Filler wire, 1.2 mm thick, has to reach a TIG arc at 40 to 45° to the electrode, meeting its axis about 4 mm beyond the tip. Distances are taken back from the electrode's tip. A clamp with an 8.1 mm hole, parallel to the electrode and 48 mm from it, spans 70 to 94. The wire's flexible liner arrives at 147 through a connector with an M5 stem 5 long. At the outlet goes a replaceable copper tip with a 2 mm bore, 24 long beyond its own M5 stem of 5. The gas cup, up to 14.4 across, occupies 7 to 40. The guide gets hot and must not snag the wire. A year's production takes 300.

A bent tube does the whole job in one piece. It is brass C260, which bends cold and takes small threads, 8 mm outside with a 4 mm bore. The wire has ample room in it; the copper tip does the final aiming.

From the connector it runs straight for 82 mm. That passes the clamp and leaves 5 mm before the bend, so there is some room to adjust. It then turns 42° on a 40 mm radius, five times its diameter, which keeps the bore open and the wire's path gentle. A last straight of 18 gives room for the thread.

With the tip on, the wire leaves 9.6 mm from the electrode's axis. It crosses that axis 9.6 / tan 42° = 10.7 mm further along, which is 3.7 beyond the electrode. Both ends are opened for M5 over 7 mm, which leaves a wall of 1.5.

With the tip in place, a new wire would snag. The bend presses its end against the outside of the bore, (4 - 1.2) / 2 = 1.4 mm off the middle, and the hole in the tip's stem, only 2 across, takes it no further off than (2 - 1.2) / 2 = 0.4. The end would strike the flat of the stem. At each new spool the wire is therefore threaded with the tip off, and the tip is slipped over it and screwed in.

The running wire then leans on the edge of the stem's hole. The tip's designer is asked to countersink that hole to 3 mm, in the spare tips too, so that no sharp edge scrapes the wire. The guide itself needs no change for this.

The model, in CadQuery:

```python
"""Wire guide. z runs parallel to the electrode, toward the arc; the electrode's tip lies at x = 152, z = 324."""

import math

import cadquery as cq

GUIDE_X = 200
GUIDE_D = 8
GUIDE_TOP, GUIDE_STRAIGHTS, GUIDE_BEND, GUIDE_WALL, GUIDE_THREAD = 177, (82, 18), (42, 40), 2, 7  # the bend's angle and radius

angle, radius = math.radians(GUIDE_BEND[0]), GUIDE_BEND[1]

path = (
    cq.Workplane("XZ")
    .moveTo(GUIDE_X, GUIDE_TOP)
    .lineTo(GUIDE_X, GUIDE_TOP + GUIDE_STRAIGHTS[0])
    .tangentArcPoint((radius * (math.cos(angle) - 1), radius * math.sin(angle)))
    .polarLine(GUIDE_STRAIGHTS[1], 90 + GUIDE_BEND[0])
)

guide = (
    cq.Workplane("XY", origin=(GUIDE_X, 0, GUIDE_TOP))
    .circle(GUIDE_D / 2)
    .circle(GUIDE_D / 2 - GUIDE_WALL)
    .sweep(path)
)
for end in ("<Z", ">Z"):
    guide = guide.faces(end).workplane(centerOption="CenterOfMass").hole(2 * 2.5, GUIDE_THREAD)

result = guide
```
